- Upper shell of a hand-held robot control, 200 a year, with no money for a mould.
- Datum: stop button's axis, on the parting plane with the lower shell.
- Lower shell: 22 mm deep, 2.5 mm walls. Its outline is 250 x 90, from x = -228 to 22 and y = 10 to 100, plus a rounded lobe 44 mm wide round the button that reaches y = -22.
- Stop button: 16 mm thread.
- Display: visible block 47.2 x 65.2, centred at x = -37, y = 55.
- Stick-on keypad: 144 x 78, centred at x = -145, y = 55, with a flat tail 60 mm right of its centre.
- Circuit board under the parting plane: holes 200 x 60 apart, centred at x = -103, y = 55. Screws of 2.9 mm come up through the lower shell and the board.
- A 6 mm cord enters at x = -135, 11 mm below the parting plane; pulls must not reach the board.
- The two shells together no thicker than 40 mm.

At 200 a year without a mould, printing in PA12 powder makes sense: it is tough in the hand, and lip, posts and bosses need no extra work.

The shell rises 14 mm above the parting plane, 36 mm for both shells together. Its roof is 2.5 mm and its sides 4.3 mm. The sides continue down as a 1.5 mm lip that enters the lower shell by 2 mm with 0.3 mm of play, so the halves find each other.

- Four 7 mm bosses with 2.3 mm holes take the tapping screws and clamp the board at the parting plane.
- Two 5 mm posts stop 0.1 mm short of the board and back it when plugs are pushed in.
- The display window is 48 x 66, leaving 0.4 mm all round. A 3 x 44 slot passes the keypad's tail, and a 16.2 mm hole takes the button.
- Half a cord clamp hangs from the roof. Its 5.2 mm groove squeezes the 6 mm cord when the screws close the shells.

The model, in CadQuery:

```python
"""Pendant top. The origin is on the stop button's axis, at the underside of the lower shell; the parting plane is at z = 22."""

import cadquery as cq

BOARDS = {"pendant": (210, 70)}
BOARD_MARGIN = 5
PENDANT_L = 250
PENDANT_W = 90
PENDANT_LOBE = 22
PENDANT_SPLIT = 22
PENDANT_H = 36
PENDANT_WALL = 2.5
PENDANT_MID = cq.Vector(PENDANT_LOBE - PENDANT_L / 2, 10 + PENDANT_W / 2, 0)
KEYPAD_AT, DISPLAY_AT, GROMMET_AT = PENDANT_MID + cq.Vector(-42, 0, PENDANT_H), PENDANT_MID + cq.Vector(66, 0, PENDANT_H), cq.Vector(-135, 10, 11)
BOARD_POSTS = [(8, -10), (-25, -18)]  # behind the sockets, from the pendant's middle


def block(x0, x1, y0, y1, z0, z1):
    return cq.Workplane("XY", origin=(x0, y0, z0)).box(x1 - x0, y1 - y0, z1 - z0, centered=False)


def pendant_line(z, inset=0):
    """The pendant's outline at a height, moved inwards by the inset."""
    lobe, left = PENDANT_LOBE - inset, PENDANT_LOBE - PENDANT_L + inset
    near, far = PENDANT_MID.y - PENDANT_W / 2 + inset, PENDANT_MID.y + PENDANT_W / 2 - inset
    corner, neck = 12 - inset, 6 + inset
    return (
        cq.Workplane("XY", origin=(0, 0, z))
        .moveTo(lobe, 0)
        .lineTo(lobe, far - corner)
        .tangentArcPoint((lobe - corner, far), relative=False)
        .lineTo(left + corner, far)
        .tangentArcPoint((left, far - corner), relative=False)
        .lineTo(left, near + corner)
        .tangentArcPoint((left + corner, near), relative=False)
        .lineTo(-lobe - neck, near)
        .tangentArcPoint((-lobe, near - neck), relative=False)
        .lineTo(-lobe, 0)
        .threePointArc((0, -lobe), (lobe, 0))
        .close()
    )


def board_holes(board, z):
    """The board's four screw places, about the pendant's middle."""
    length, width = BOARDS[board]
    return cq.Workplane("XY", origin=(PENDANT_MID.x, PENDANT_MID.y, z)).rarray(
        length - 2 * BOARD_MARGIN, width - 2 * BOARD_MARGIN, 2, 2
    )


def cord_jaw(wall):
    """One jaw of the cord grip, from a shell's wall to the cable; the shells' screws close the jaws."""
    x, y, z = (GROMMET_AT + cq.Vector(0, 5, 0)).toTuple()
    cable = cq.Workplane("XZ", origin=(x, y, z)).circle(5.2 / 2).extrude(-4)
    return block(x - 8, x + 8, y, y + 4, z + 0.3, wall).cut(cable)


under = PENDANT_H - PENDANT_WALL

shell = pendant_line(PENDANT_SPLIT).extrude(PENDANT_H - PENDANT_SPLIT).faces(">Z").edges().fillet(3)
shell = shell.union(pendant_line(PENDANT_SPLIT - 2, PENDANT_WALL + 0.3).extrude(2))  # lip that enters the base
shell = shell.cut(pendant_line(PENDANT_SPLIT - 2, PENDANT_WALL + 1.8).extrude(under - PENDANT_SPLIT + 2))

shell = shell.union(board_holes("pendant", PENDANT_SPLIT).circle(7 / 2).extrude(under - PENDANT_SPLIT))
shell = shell.cut(board_holes("pendant", PENDANT_SPLIT).circle(2.3 / 2).extrude(10))
shell = shell.union(
    cq.Workplane("XY", origin=(PENDANT_MID.x, PENDANT_MID.y, under))
    .pushPoints(BOARD_POSTS)
    .circle(5 / 2)
    .extrude(-(under - PENDANT_SPLIT - 0.1))
)

shell = shell.cut(block(DISPLAY_AT.x - 24, DISPLAY_AT.x + 24, DISPLAY_AT.y - 33, DISPLAY_AT.y + 33, under, PENDANT_H))
shell = shell.cut(block(KEYPAD_AT.x + 58, KEYPAD_AT.x + 61, KEYPAD_AT.y - 22, KEYPAD_AT.y + 22, under, PENDANT_H))  # for the keypad's tail
shell = shell.union(cord_jaw(under))
shell = shell.cut(cq.Workplane("XY", origin=(0, 0, under)).circle(16.2 / 2).extrude(PENDANT_WALL))  # IEC 60947 mounting hole

result = shell
```
